Two flat springs side by side carry a shaking parts tray, and let it rise and sink 2 mm and rock by 1.4° with no other guide. From the spring's centre, two fixed M3 posts stand 4.5 mm to either side across its length, and the tray is carried on M3 studs, clamped on seats 8 mm across, at 44 mm along it each way; walls limit it to 13 mm from the centre on one side and 62 mm toward each end. About 0.5 kg moves on the pair and should resonate near 29 Hz, for thousands of hours, so 400 springs are needed a year.

At 29 Hz, 0.5 kg needs 0.5 × (2π × 29)² = 17 N/mm, or 8.5 N/mm from each spring. One thousand hours is already 10⁸ cycles, so the stress must stay under the endurance limit.

A plain strip from the centre to the stud is short and stiff, so I fold the path within the plane. From the clamped middle two legs, 3.5 mm wide, run out to each 6 mm end bar, and an 8 mm tongue comes back from it to the stud. Since the end bars are free, the spring can bend without being stretched, and can twist as the tray rocks.

The blank is 23 × 120 mm, inside the walls, of hard 301 strip 0.8 mm thick. It is cut flat by laser along the rolling direction. The slots have round ends, and the cut edges are brushed, because cracks would start there. Stiffness and life are still to be tested.

The part in build123d (millimetres):

```python
"""Tray spring."""

from build123d import *

SIDES = (1, -1)


def pairs(x, *ys):
    return [(side * x, y) for y in ys for side in SIDES]


COILS = pairs(70, -44, 44)
LEAF, LEAF_T, LEAF_CORNER = (23, 120), 0.8, 4
LEAF_ROOT, LEAF_LEG, LEAF_BAR, LEAF_TONGUE = 10, 3.5, 6, 8  # widths
LEAF_HOLE = 3.2
LEAF_PITCH = 9
LEAF_X, LEAF_REACH = COILS[-2]


def leaf_window():
    wide = LEAF[0] - 2 * LEAF_LEG
    slot = (wide - LEAF_TONGUE) / 2
    inner, outer = (LEAF_ROOT + wide) / 2, (LEAF[1] - slot) / 2 - LEAF_BAR  # the centres of its round ends
    with BuildSketch() as window:
        with Locations((0, inner)):
            Circle(wide / 2)
            Rectangle(wide, outer - inner, align=(Align.CENTER, Align.MIN))
        with Locations(*pairs((wide - slot) / 2, outer)):
            Circle(slot / 2)
        SlotCenterPoint((0, outer), (0, LEAF_REACH), LEAF_TONGUE, mode=Mode.SUBTRACT)
    return window.sketch


def leaf_outline():
    window = leaf_window()
    with BuildSketch() as leaf:
        RectangleRounded(*LEAF, LEAF_CORNER)
        with PolarLocations(0, 2):
            add(window, mode=Mode.SUBTRACT)
        with Locations(*pairs(LEAF_PITCH / 2, 0), (0, LEAF_REACH), (0, -LEAF_REACH)):
            Circle(LEAF_HOLE / 2, mode=Mode.SUBTRACT)
    return leaf.sketch


outline = leaf_outline()
with BuildPart() as spring:
    extrude(outline, LEAF_T)

result = spring.part
```
